- A child turns this arm at the shoulder, and it must stay where it is left. The piece is the arm's inner half, from shoulder to elbow.
- Datum: x outward from the robot's middle plane; y and z from the shoulder axis.
- Torso: two halves close round a bore of 13.6, from x 28.2 to 32, with a room of 17.2 behind it. A rubber ring of 11 x 1.5 gives the friction.
- Outer half: the joint runs from x 49.8 at z -25 to 31.8 at z 25. It has a boss for a 2.3 mm screw on the axis and a 2.1 socket at z -19.
- Forearm: axis through x 49.8, z -26, bent 45° forward. Its end wall is 1.5 thick, begins 3.1 beyond that point and has an opening of 8.2 x 4.1. Two halves close round whatever passes through.
- Loads: an arm of 15 g; 67 N pull at the hand, 80 from the axis.
- 200,000 a year; no screw in sight.

Since the torso closes round the shoulder, the joint can be a plain peg with a flange, and needs no screw or clip. The peg is 13.4 mm, with a flange of 16.4 mm inside the torso. A groove 11 mm across takes the ring, which the bore squeezes from 1.5 to 1.3 mm. Groove and flange are undercut, so the mould gets side slides here.

The arm's own screw goes in through the hollow peg, where the torso hides it. That leaves a ring section of about 125 mm³ at the groove. A pull of 67 N on 80 mm gives 43 MPa there, about the limit of ABS, so it has to be tested.

At the elbow, half of a T-shaped tongue passes the forearm's wall, with a neck of 8 mm and a head of 13 mm. It fixes the bend without a hinge. A sideways pull sets its thickness: 67 N act 56 mm from the neck. In a tongue of 4 mm, which would suit the forearm's opening of 4.1 mm, the neck's two halves of 8 x 2 mm would have only 10.7 mm³, which gives 352 MPa. Even where the end faces bear on each other, 7.5 mm from the seam, that tongue would be pulled with 500 N, and the roots of its head would see about 69 MPa. So the tongue is 12 mm thick, and half of that is on this piece. Less draft and seam, the neck's two halves have 93 mm³ and see about 40 MPa. Where the end faces bear, the half farther from that edge takes at most 357 N, and the roots of its head see about 33 MPa. The neck is still near the limit, so the elbow has to be tested with the peg.

The neck stands on an end wall of 4 mm; it would break out of one of 1.4 mm. The outer half's designer is asked for the same half tongue and end wall. The forearm's designer is asked for an opening of 8.2 x 12.1 mm and an end wall of 4 mm, for which the neck is long enough; the forearm in the brief doesn't take this tongue. All this adds about 1.5 g to the arm of 15 g. Held level, it then asks about 5.5 mN m of the ring, which holds about 55. The thick neck sets the cooling time in the mould, and its sinks lie hidden in the forearm.

Elsewhere the shell is 1.5 mm thick. A pin at z -19 and a 0.6 mm lip line up the halves.

The model, in CadQuery:

```python
"""Left upper arm inner."""

import math
import cadquery as cq

WALL = 1.5
SEAM = 0.05  # each rim stands back from its parting; the halves meet on their bosses
LIP, LIP_PLAY = 0.6, 0.06  # the inner half of one rim stands out, into a rebate of the other
PAST = 1.0  # a half body runs this far past its parting
DRAFT, PIN_DRAFT = 1.5, 0.6
FAR = 260
INNER, OUTER = -1, 1  # halves of a left limb
SCREW_HOLE, SCREW_WELL, SCREW_BOSS = 2.5, 4.8, 4.8
SPIGOT, SEAT = 0.5, 1.8  # a boss enters the well's tube by SPIGOT; the head bears at SEAT from the parting
DOWEL_D, DOWEL_LENGTH, DOWEL_BOSS = 2.0, 1.8, 4.2
SHOULDER_X = 32
PEG_D = 13.4
PEG_FLANGE = 16.4
PEG_FLANGE_THICK = 1.8
PEG_SEAT = 3.8
RING_BORE = 11
ELBOW_X, UPPER_ARM, ELBOW_BEND, ELBOW_D, ELBOW_WIDTH = 49.8, 26, 45, 10, 17
ELBOW_RIBS, ELBOW_RIB_D = 10, 1.7
ARM_PARTING = [(-FAR, ELBOW_X), (-25, ELBOW_X), (25, 31.8)]
ARMOUR = [(-12.4, -11.6, 11.6, 34, 55.2, (6, 2.7)), (-5, -11.5, 11.5, 33.4, 52.6, (6, 2.6)), (11.2, -11.4, 11.4, 33.4, 50.4, (6, 2.7))]
BICEPS = [(-33.5, -7.2, 7.2, 42.8, 56.8, 2.3), (-19, -7.5, 7.5, 40.4, 54.6, 2.3), (-9, -7.8, 7.8, 37.5, 51, 2.3)]
ARM_FIN, ARM_FIN_X = [(-10.2, 3), (10.2, 3), (8, 10, 3), (4, 14.6, 2), (-4, 14.6, 2), (-8, 10, 3)], 34.5
ARM_DOWEL_Z = -19
FOREARM_TOP = -3.1
TONGUE_THICK, TONGUE_NECK, TONGUE_HEAD = 12, 8, 13  # a sideways pull at the hand bends the neck across its thickness
END_WALL = 4  # of the arm, on which the neck stands, and of the forearm, which it passes


def tan(degrees):
    return math.tan(math.radians(degrees))


def on(line, along):
    """Where a parting line lies at that place."""
    k = min(max(sum(a <= along for a, _ in line), 1), len(line) - 1)
    (a0, b0), (a1, b1) = line[k - 1], line[k]
    return b0 + (b1 - b0) * (along - a0) / (a1 - a0)


def outline(path, corners, grow=0):
    """A closed wire on a workplane through corners (u, v, radius), moved outward by grow."""
    points = [complex(*c[:2]) for c in corners]
    ways = [(b - a) / abs(b - a) for a, b in zip(points, points[1:] + points[:1])]
    turn = math.copysign(1, sum((a.conjugate() * b).imag for a, b in zip(points, points[1:] + points[:1])))
    for k, corner in enumerate(corners):
        come, go = ways[k - 1], ways[k]
        angle = math.atan2((go / come).imag, (go / come).real)
        tip = points[k] - 1j * turn * grow * (come + go) / (1 + math.cos(angle))
        radius = max(corner[2] + grow * turn * math.copysign(1, angle), 0.1) if corner[2:] and corner[2] else 0
        reach = radius * math.tan(abs(angle) / 2)
        first, last = tip - come * reach, tip + go * reach
        path = path.lineTo(first.real, first.imag) if k else path.moveTo(first.real, first.imag)
        if radius:
            middle = tip + (go - come) / abs(go - come) * radius * (1 / math.cos(angle / 2) - 1)
            path = path.threePointArc((middle.real, middle.imag), (last.real, last.imag))
    return path.close()


def pad(corners, start, end, draft, true_at):
    """An outline in y and z drawn from start to end in x, narrowing by the draft. It has its size at true_at."""
    slope = math.copysign(1, end - start) * tan(draft)
    wires = [outline(cq.Workplane("YZ", origin=(x, 0, 0)), corners, -slope * (x - true_at)).val() for x in (start, end)]
    return cq.Workplane(obj=cq.Solid.makeLoft(wires, True))


def turned(y, z, profile):
    """A profile of (radius, level, corner radius) revolved about the line along x through y, z."""
    body = outline(cq.Workplane("YX", origin=(0, y, z)), profile).revolve(360, (0, 0, 0), (0, 1, 0))
    return body.rotate((0, y, z), (1, y, z), 37)


def post(y, z, d, start, end, draft=PIN_DRAFT, edge=0):
    """A round post of diameter d at start, narrowing by the draft."""
    return turned(y, z, [(0, start), (d / 2, start), (d / 2 - abs(end - start) * tan(draft), end, edge), (0, end)])


def beyond(side, seam=SEAM):
    """All that lies on the other side of a half shell's rim."""
    rim = [(a, b + side * seam) for a, b in ARM_PARTING]
    corners = [*rim, (rim[-1][0], -side * FAR), (rim[0][0], -side * FAR)]
    return cq.Workplane("ZX", origin=(0, -FAR, 0)).polyline(corners).close().extrude(2 * FAR)


def rim():
    """What the half shell gives up at its rim. It keeps a lip there, which does not run past the dowel."""
    gap = cq.Workplane("XY", origin=(0, 0, ARM_DOWEL_Z - 3 + 3 * LIP_PLAY)).rect(2 * FAR, 40).extrude(-30)
    band = beyond(OUTER, LIP).cut(gap)
    given_up = beyond(INNER)
    for body in (biceps, armour):
        given_up = given_up.cut(body(OUTER, WALL / 2 + LIP_PLAY).intersect(band))
    return given_up


def section(z, y0, y1, base, top, n, slope, tilt):
    """Half a superellipse at z, y0 to y1 wide at base. Its sides lean in by slope, and its plane by tilt."""
    y, half, high = (y0 + y1) / 2, (y1 - y0) / 2, top - base
    lean = min(slope * abs(high), 0.6 * half)
    turns = [k * math.pi / 400 for k in range(401)]
    rise = [abs(math.sin(t)) ** (2 / n) if 0 < k < 400 else 0 for k, t in enumerate(turns)]
    fine = [complex((half - lean * r) * math.copysign(abs(math.cos(t)) ** (2 / n), math.cos(t)), abs(high) * r) for t, r in zip(turns, rise)]
    run = [0]
    for a, b in zip(fine, fine[1:]):
        run.append(run[-1] + abs(b - a))
    points, i = [fine[0]], 0
    for k in range(1, 16):
        s = run[-1] * k / 16
        while run[i + 1] <= s:
            i += 1
        points.append(fine[i] + (fine[i + 1] - fine[i]) * ((s - run[i]) / (run[i + 1] - run[i])))
    points.append(fine[-1])
    way = lambda p: cq.Vector(math.copysign(1, high) * p.imag, p.real, -tilt * p.imag)
    points = [cq.Vector(base, y, z) + way(p) for p in points]
    ends = [way(complex(-lean, k * abs(high))).normalized() * (run[-1] / 16) for k in (1, -1)]
    curve = cq.Edge.makeSpline(points, tangents=ends, parameters=[float(k) for k in range(17)], scale=False)
    return cq.Wire.assembleEdges([curve, cq.Edge.makeLine(points[-1], points[0])])


def even(rows):
    """Rows at even steps, on curves that pass through the given ones and never overshoot them."""
    steps = [math.hypot(b[0] - a[0], max(abs(v - u) for u, v in zip(a[1:4], b[1:4]))) for a, b in zip(rows, rows[1:])]
    rates = [[(v - u) / h for u, v in zip(a, b)] for a, b, h in zip(rows, rows[1:], steps)]
    slopes = [rates[0], *([2 * p * q / (p + q) if p * q > 0 else 0 for p, q in zip(a, b)] for a, b in zip(rates, rates[1:])), rates[-1]]
    out, count = [], min(max(round(sum(steps) / 2), 16), 30)
    for i in range(count):
        s, k = i * sum(steps) / (count - 1), 0
        while k < len(steps) - 1 and s > steps[k]:
            s, k = s - steps[k], k + 1
        t, h = s / steps[k], steps[k]
        out.append([(1 + 2 * t) * (1 - t) ** 2 * a + t * (1 - t) ** 2 * h * p + t * t * (3 - 2 * t) * b + t * t * (t - 1) * h * q
                    for a, b, p, q in zip(rows[k], rows[k + 1], slopes[k], slopes[k + 1])])
    return out


def form(rows, side, wall=0, start=None, end=None):
    """One half of a sculpted body, lofted through rows (along, from, to, low, high, fullness), wall inside its skin.
    start and end round that end off by (depth, radius across, radius in height); a radius of None takes all there is."""
    rows = [(r[0], r[1], r[2], r[3 + (side > 0)], r[5][side > 0] if isinstance(r[5], tuple) else r[5]) for r in rows]
    near = lambda table, k: (table[max(k - 1, 0)], table[min(k + 1, len(table) - 1)])
    step = lambda k, i: wall * math.hypot(1, (near(rows, k)[1][i] - near(rows, k)[0][i]) / (near(rows, k)[1][0] - near(rows, k)[0][0]))
    rows = [(r[0], r[1] + step(k, 1), r[2] - step(k, 2), r[3] - side * step(k, 3), r[4]) for k, r in enumerate(rows)]
    for way, how in ((1, start), (-1, end)):
        (z, y0, y1, top, n), *rest = rows[::way]
        z, closing = z + way * wall, []
        if how:
            depth, across, high = (None if v is None else max(v - wall, 0.6) for v in how)
            for f in (0.12, 0.2, 0.3, 0.4, 0.5, 0.6, 0.7, 0.8, 0.87, 0.93, 0.97, 0.99, 1):
                at, less = z + way * depth * (1 - math.sqrt(1 - f * f)), (across or (y1 - y0) / 2) * (1 - f)
                level = top - side * high * (1 - f) if high else on(ARM_PARTING, at) + f * (top - on(ARM_PARTING, z + way * depth))
                closing.append((at, y0 + less, y1 - less, level, n))
        rows = ((closing or [(z, y0, y1, top, n)]) + rest)[::way]
    rows, wires = even(rows), []
    for k, (z, y0, y1, top, n) in enumerate(rows):
        a, b = near(rows, k)
        steep = min(math.hypot(1, max(abs(b[1] - a[1]), abs(b[2] - a[2])) / (b[0] - a[0])), 4)
        tilt = tan(1) * (2 * (z - rows[0][0]) / (rows[-1][0] - rows[0][0]) - 1)
        wires.append(section(z, y0, y1, on(ARM_PARTING, z) - side * PAST, top, n, tan(DRAFT) * steep, tilt))
    return cq.Workplane(obj=cq.Solid.makeLoft(wires))


def screw_tube(y, z, parting):
    """The tube round a screw's well. Its end takes the boss's spigot."""
    tube = SCREW_WELL / 2 + 1.1
    mouth = [(tube, 0), (SCREW_BOSS / 2 + 0.1, 0), (SCREW_BOSS / 2 + 0.07, SPIGOT), (SCREW_HOLE / 2, SPIGOT)]
    profile = [(0, SEAT), (0, 30), (tube + 30 * tan(PIN_DRAFT), 30), *mouth, (SCREW_HOLE / 2, SEAT)]
    return turned(y, z, [(r, parting - w) for r, w in profile])


def screw_well(y, z, parting, reach=30):
    return post(y, z, SCREW_WELL, parting - SEAT, parting - reach, -PIN_DRAFT)


def dowel(y, z, parting):
    """A pin that stands out of one half."""
    return post(y, z, DOWEL_D, parting - 0.5, parting + DOWEL_LENGTH, 1, edge=0.4)


def dowel_boss(y, z, parting):
    """The boss under a pin."""
    return post(y, z, DOWEL_BOSS, parting, parting - 30, -PIN_DRAFT)


def peg(y, z, face, root):
    """Collar, journal, ring groove and flange of a peg whose seat begins at face."""
    flange, journal, groove, middle, end = PEG_FLANGE / 2, PEG_D / 2, RING_BORE / 2, -PEG_SEAT / 2, -PEG_SEAT - PEG_FLANGE_THICK
    profile = [(0, root, 0), (flange, root, 0), (flange, 0.2, 0), (journal, 0.12, 0), (journal, middle + 1, 0), (groove, middle + 0.92, 0.4),
               (groove, middle - 0.92, 0.4), (journal, middle - 1, 0), (journal, -PEG_SEAT - 0.15, 0), (flange, -PEG_SEAT - 0.25, 0), (flange, end, 0),
               (0, end - 0.2, 0)]
    return turned(y, z, [(r, face + w, radius) for r, w, radius in profile])


def drum(x0, x1, wall=0, edge=1.5):
    return post(0, -UPPER_ARM, ELBOW_D - 2 * wall, x0, x1 + wall, DRAFT, max(edge - wall, 0.4))


def at_forearm(body):
    """A body drawn on the forearm's end face, taken to its place at the bent elbow."""
    return body.translate((0, 0, FOREARM_TOP)).rotate((0, 0, 0), (1, 0, 0), -ELBOW_BEND).translate((ELBOW_X, 0, -UPPER_ARM))


def armour(side, wall=0):
    return form(ARMOUR, side, wall, (1.2, 1.2, 1.2), (11, 9, 1.2 if side == INNER else None))


def biceps(side, wall=0):
    return form(BICEPS, side, wall, (7, None, None))


def elbow_wheel():
    start, end = ELBOW_X + 1.5, ELBOW_X - ELBOW_WIDTH / 2
    rib = post(ELBOW_D / 2 - 0.2, -UPPER_ARM, ELBOW_RIB_D, start, end + 0.9, 1, edge=0.5)
    wheel = drum(start, end, edge=1.2)
    for k in range(ELBOW_RIBS):
        wheel = wheel.union(rib.rotate((0, 0, -UPPER_ARM), (1, 0, -UPPER_ARM), 360 * k / ELBOW_RIBS))
    return wheel


def tongue():
    """Half of a T-shaped tongue that reaches through a forearm's end wall, from a face at z = 0 downward."""
    neck, head, wall = TONGUE_NECK / 2, TONGUE_HEAD / 2, END_WALL + 0.25
    half = [(neck, 1.2), (neck, -wall), (head, -wall), (head, -(wall + 2.6), 1)]
    corners = [*half, *((-u, *rest) for u, *rest in reversed(half))]
    return pad(corners, 0, -TONGUE_THICK / 2, 1, true_at=0)


def over_forearm(gap):
    """All that lies below a plane over a forearm's end face, which rises away from the seam by its draft."""
    corners = [(5, gap - 5 * tan(1)), (-20, gap + 20 * tan(1)), (-20, -20), (5, -20)]
    return cq.Workplane("XZ", origin=(0, 12, 0)).polyline(corners).close().extrude(24)


def upper_arm_skin():
    x = lambda z: on(ARM_PARTING, z)
    fin = pad(ARM_FIN, x(10) + 3, ARM_FIN_X, 2, true_at=x(10)).faces("<X").edges().fillet(0.7)
    return (
        biceps(INNER)
        .union(elbow_wheel())
        .cut(at_forearm(over_forearm(0.1)))
        .union(at_forearm(tongue()))
        .union(armour(INNER))
        .union(fin)
        .union(post(0, 0, 8, x(0) - 2, x(0) + 2, 0))
        .union(peg(0, 0, SHOULDER_X, 2.4))
        .cut(screw_well(0, 0, x(0)))
        .union(dowel(0, ARM_DOWEL_Z, x(ARM_DOWEL_Z)))
    )


def upper_arm_room():
    x = lambda z: on(ARM_PARTING, z)
    at = (0, ARM_DOWEL_Z, x(ARM_DOWEL_Z))
    return (
        biceps(INNER, WALL)
        .union(drum(ELBOW_X + 2, ELBOW_X - ELBOW_WIDTH / 2, WALL))
        .cut(at_forearm(over_forearm(END_WALL + 0.1)))  # the end wall begins 0.1 from the forearm
        .union(armour(INNER, WALL))
        .union(rim())
        .cut(screw_tube(0, 0, x(0)))
        .cut(dowel_boss(*at))
        .cut(dowel(*at))
    )


# A half shell: its outer body less the room inside it and beyond its rim.
result = upper_arm_skin().cut(upper_arm_room())
```
